The last compound gear in a servo drives the output wheel, so it carries the heaviest tooth load of the loose gears.

Datum: its pin's axis and the face of the lower pin seat; mm.

- Pin: hardened steel, 1.5 across, fixed; upper seat at 11.8.
- Output wheel: 25 teeth, module 0.6, 25°, shift -0.3; axis 9.9 away; teeth 0.15 to 7.45.
- Above that wheel its shaft continues, 6.08 across.
- Driving pinion: 8 teeth with round roots, module 0.4, 25°, shift +0.3; axis 8.0 away; teeth 8.05 to 12.15.
- A wall stands 3.5 from the axis, up to 6.05.
- Stall torque at the output wheel: 1.18 N·m, in either direction; rated load is a seventh of it.
- About 190 rpm unloaded, greased, 0 to 40 °C.
- Yearly need: 50,000.

At stall the output wheel pushes back with 1.18 / 0.0075 = 157 N. An 8-tooth pinion of module 0.6 fits the centres, and its tip radius of 3.12 clears the wall. I run its teeth 7.6 mm long, past the whole 7.3 mm of the output wheel: 157 / (7.3 x 0.6 x 0.34) = about 105 MPa.

The 32-tooth wheel above takes 59 N before friction, at about 130 MPa over the 3.6 mm of face it shares with its driver. Both figures rule out acetal at 65 MPa, so the gear is PPS-GF40, at 190.

The wheel runs 0.3 mm above the output wheel. Its tips are shortened to 0.95 module, so that they clear the driving pinion's round roots; at a radius of 6.66 they pass the output shaft by 0.2 mm.

The bore is 1.53 mm and runs the full 11.5 mm, so the two tooth loads can't tilt the gear much. A 2.4 mm deep ring groove leaves a 1.5 mm web that cools evenly. Injection moulded, with teeth and bore in one half.

The part in CadQuery (millimetres):

```python
"""Third gear.

Origin on the pin's axis, in the gear's lower face, which runs 0.15 above the face of the lower pin seat.
THIRD_Z, THIRD_WHEEL_Z and THIRD_TOP are heights above the servo's rear face; only their differences count here.
"""

import math
import cadquery as cq

DRAFT = 0.5
INSIDE_R = 0.4
STAGES = [(0.3, 8, 39, 0.4, 1.25, 20, 0.16), (0.35, 8, 35, 0.4, 1.25, 20, 0.16), (0.4, 8, 32, 0.3, 1.22, 25, 0.2), (0.6, 8, 25, 0.3, 1.2, 25, 0.15)]
PINION_ADDENDUM, ROOT_ROUND = 0.9, 0.4  # in modules
PINION_THINNING = [0.08, 0.08, 0.06, 0.06]  # each pinion's share of the backlash, in modules, which leaves a land on its tips; the wheel takes the rest
WHEEL_ADDENDUM = [1, 0.92, 0.95, 0.95]  # in modules; the shortened tips clear the round roots of the moulded pinions
THIRD_Z, THIRD_WHEEL_Z, THIRD_TOP = 14.1, 21.7, 25.6
GEAR_HUB_D, GEAR_RIM, GEAR_WEB = 4.2, 1.4, 1.5
LARGE_PIN = (1.5, 16)
PIN_PLAY = 0.03


def root_radius(stage):
    module, _, teeth, shift, dedendum, *_ = STAGES[stage]
    return module * (teeth / 2 - dedendum - shift)


def spur(module, teeth, shift, addendum, dedendum, pressure_angle, thinning):
    """An involute spur gear's section with fully rounded roots, and a tooth on +X."""
    alpha, pitch = math.radians(pressure_angle), module * teeth / 2
    base, root, tip = pitch * math.cos(alpha), pitch + module * (shift - dedendum), pitch + module * (shift + addendum)
    involute = lambda angle: math.tan(angle) - angle
    half = lambda r: (math.pi / 2 + 2 * shift * math.tan(alpha) - thinning) / teeth + involute(alpha) - involute(math.acos(min(base / r, 1)))
    polar = lambda r, angle: (r * math.cos(angle), r * math.sin(angle))
    foot, step = max(base, root + ROOT_ROUND * module), 2 * math.pi / teeth
    flank = [[foot + part * (tip - foot) for part in arc] for arc in ((0, 0.12, 0.35), (0.35, 0.65, 1))]
    section = cq.Workplane("XY").moveTo(*polar(foot, -half(foot)))
    for turn in (k * step for k in range(teeth)):
        for _, middle, end in flank:
            section = section.threePointArc(polar(middle, turn - half(middle)), polar(end, turn - half(end)))
        section = section.threePointArc(polar(tip, turn), polar(tip, turn + half(tip)))
        for end, middle, _ in reversed(flank):
            section = section.threePointArc(polar(middle, turn + half(middle)), polar(end, turn + half(end)))
        section = section.threePointArc(polar(root, turn + step / 2), polar(foot, turn + step - half(foot)))
    return section.close()


def pinion_teeth(stage):
    module, teeth, _, shift, *form, _ = STAGES[stage]
    return spur(module, teeth, shift, PINION_ADDENDUM, *form, PINION_THINNING[stage])


def wheel_teeth(stage):
    module, _, teeth, shift, *form, backlash = STAGES[stage]
    return spur(module, teeth, -shift, WHEEL_ADDENDUM[stage], *form, backlash - PINION_THINNING[stage])


def cored_web(stage, hub_d, face, floor):
    """A ring groove between a wheel's hub and its rim, so that it cools evenly."""
    inner, outer = hub_d / 2, root_radius(stage) - GEAR_RIM
    narrowing = (face - floor) * math.tan(math.radians(6 * DRAFT))
    return (
        cq.Workplane("XZ")
        .polyline([(inner, face), (outer, face), (outer - narrowing, floor), (inner + narrowing, floor)])
        .close()
        .revolve(360, (0, 0), (0, 1))
        .faces("<Z")
        .edges()
        .fillet(INSIDE_R)
    )


wheel, top = THIRD_WHEEL_Z - THIRD_Z, THIRD_TOP - THIRD_Z
pin_bore, lead_in = LARGE_PIN[0] + PIN_PLAY, 0.15

result = (
    pinion_teeth(3)
    .extrude(wheel)
    .union(wheel_teeth(2).extrude(top - wheel).translate((0, 0, wheel)))
    .cut(cored_web(2, GEAR_HUB_D, top, wheel + GEAR_WEB))
    .faces("<Z")
    .workplane(origin=(0, 0, 0))
    .cskHole(pin_bore, pin_bore + 2 * lead_in, 90)
)
```
